A stirrer's gear motor sits on four posts above a tank lid. Between the posts and the motor we want a plate that ties them together and closes the coupling's guard, so that no finger gets in.

Zero is the stirrer's axis at the posts' top. The posts are 18 mm round, with M8 threads on an 85 mm square. The guard is a tube of 40 mm outside diameter that rises 4.5 mm above zero. The motor is 104 mm square with matching holes. Its pilot is 40 mm across and 3 mm deep, and its shaft reaches 38 mm down. The stirrer's shaft ends 31 mm below zero, and the two must not touch.

The motor weighs 5.6 kg and peaks at 30 N m. 240 a year.

Two stacks agree on the thickness. The shafts need more than 38 - 31 = 7 mm. The guard's 4.5 mm and the pilot's 3 mm need at least 7.5 mm. An 8 mm plate leaves 1 mm between the shafts and 0.5 mm between guard and pilot.

One 40.4 mm hole therefore does two jobs: it takes the motor's pilot from above and the guard from below, each with 0.2 mm of play all round. It doesn't centre the motor on the stirrer: plate and motor can each shift 0.5 mm on the M8 screws, and the Oldham coupling between the shafts takes up that offset. The guard is caught without screws of its own.

The outline is 112 mm square, 4 mm beyond the motor on each side, with 8 mm corner radii. Four 9 mm holes pass the M8 screws, which clamp motor, plate and posts together.

A flat plate with no threads or fitted bores suits laser cutting. It is 6061-T6, anodised against spills.

CAD program (CadQuery, mm):

```python
"""Stand plate. z = 0 is the lid's top, 55 mm below the posts' top, so the plate lies from z = 55 to 63."""

import cadquery as cq

CLEARANCE = {3: 3.4, 4: 4.5, 5: 5.5, 6: 6.6, 8: 9, 10: 11}
STAND_H = 55
STAND_T = 8
GEAR = 104
GEAR_HOLES = 85

plate = (
    cq.Workplane("XY", origin=(0, 0, STAND_H))
    .box(GEAR + 8, GEAR + 8, STAND_T, centered=(True, True, False))
    .edges("|Z")
    .fillet(8)
    .faces(">Z")
    .workplane(origin=(0, 0, STAND_H + STAND_T))
    .hole(2 * 20.2)
    .rarray(GEAR_HOLES, GEAR_HOLES, 2, 2)
    .hole(CLEARANCE[8])
)

result = plate
```
